A quartz plasma tube, 30 mm outside with 2 mm walls, needs a vacuum-tight closure at its top through which up to 4.5 l/min of oxygen and nitrogen enter on the axis. Measured from the end face of the 60 mm metal sleeve round it, the tube stands up 16.5 mm, a spigot of 39.9 mm diameter stands up 2 mm, and four M4 threads, 13 mm deep, lie on a 48 mm circle at 45°; above, a gas filter with an M10x1 stem 8 mm long and a 17 mm hexagon screws in. The tube gets hot and must never be clamped end to end, atomic oxygen reaches the seal, air presses the closure down with about 100 N, and 60 are needed a year.

The closure must seal on the tube's side, since its end has to stay free. I turn it from 6061, 60 mm across to match the sleeve and 32 mm high, and hard-anodise it against oxygen.

A 40 mm recess, 2 mm deep, centres it on the spigot. Next comes the gland, 34.8 mm across and 3.8 mm deep. It leaves 2.4 mm round the tube for a 3 mm FFKM O-ring, a 20 % squeeze, and the spigot's end holds the ring in.

The tube's seat is 30.4 mm across and ends 17 mm from the lower face, so the tube has 0.5 mm to grow.

Above the seat remain 15 mm: a 10 mm deep M10x1 thread for the filter and a 5 mm gas hole. Four 4.5 mm holes go right through for M4x40 screws, which enter the sleeve by 8 mm.

The model, in build123d:

```python
"""Gas cap."""

import math
from build123d import *

CLEAR = {3: 3.4, 4: 4.5, 5: 5.5, 6: 6.6, 8: 9}
PILOT_L = 2
X, Y, Z = Vector(1, 0, 0), Vector(0, 1, 0), Vector(0, 0, 1)
XY = Plane.XY
CUT = Mode.SUBTRACT
CENTRE = [(0, 0)]


def disc(d, w0, w1, at=CENTRE, on=XY, mode=Mode.ADD):
    """Circles about the given points, extruded from w0 to w1."""
    with BuildSketch(on.offset(min(w0, w1))) as sketch:
        with Locations(*at):
            Circle(d / 2)
    extrude(sketch.sketch, abs(w1 - w0), dir=on.z_dir, mode=mode)


def holes(d, w0, w1, at=CENTRE, on=XY):
    disc(d, w0, w1, at, on, CUT)


def outline(points, on=XY, r=0, grow=0):
    """A closed polygon with corners of radius r, grown all round."""
    with BuildSketch(on) as sketch:
        with BuildLine():
            Polyline(*points, close=True)
        make_face()
        if r:
            fillet(sketch.vertices(), r)
        if grow:
            offset(amount=grow)
    return sketch.sketch


def turned(profile, on=XY, mode=Mode.ADD):
    """A profile of (radius, height) revolved about a plane's normal."""
    section = Plane(on.origin, on.x_dir, -on.y_dir)
    revolve(outline(profile, section), Axis(on.origin, on.z_dir), mode=mode)


def circle(d, count, start=0):
    turns = [math.radians(start + 360 * k / count) for k in range(count)]
    return [(d / 2 * math.cos(a), d / 2 * math.sin(a)) for a in turns]


def face(x=0, y=0, z=0, out=Z, across=None):
    """The plane of a face at a point: its normal points out, its first axis across."""
    return Plane((x, y, z), across or (Y if abs(out.X) > 0.9 else X), out)


PLASMA_TUBE_D = 30
TUBE_SEAT = 17
CAP_PILOT_D = 40


def tube_socket(recess, on):
    """A pilot's recess in the face on, and under it the plasma tube's O-ring gland and seat."""
    r = PLASMA_TUBE_D / 2
    holes(recess, -PILOT_L, 0, on=on)
    turned([(0, 0), (r + 2.4, 0), (r + 2.4, -3.8), (r + 0.2, -3.8), (r + 0.2, PILOT_L - TUBE_SEAT), (0, PILOT_L - TUBE_SEAT)], on.offset(-PILOT_L), CUT)


CAP_SCREWS = circle(48, 4, 45)
GAS_CAP_L = 32

with BuildPart() as part:
    disc(60, 0, GAS_CAP_L)
    tube_socket(CAP_PILOT_D, face(out=-Z))
    holes(5, 0, GAS_CAP_L)
    holes(10, GAS_CAP_L - 10, GAS_CAP_L)
    holes(CLEAR[4], 0, GAS_CAP_L, CAP_SCREWS)

result = part.part
```
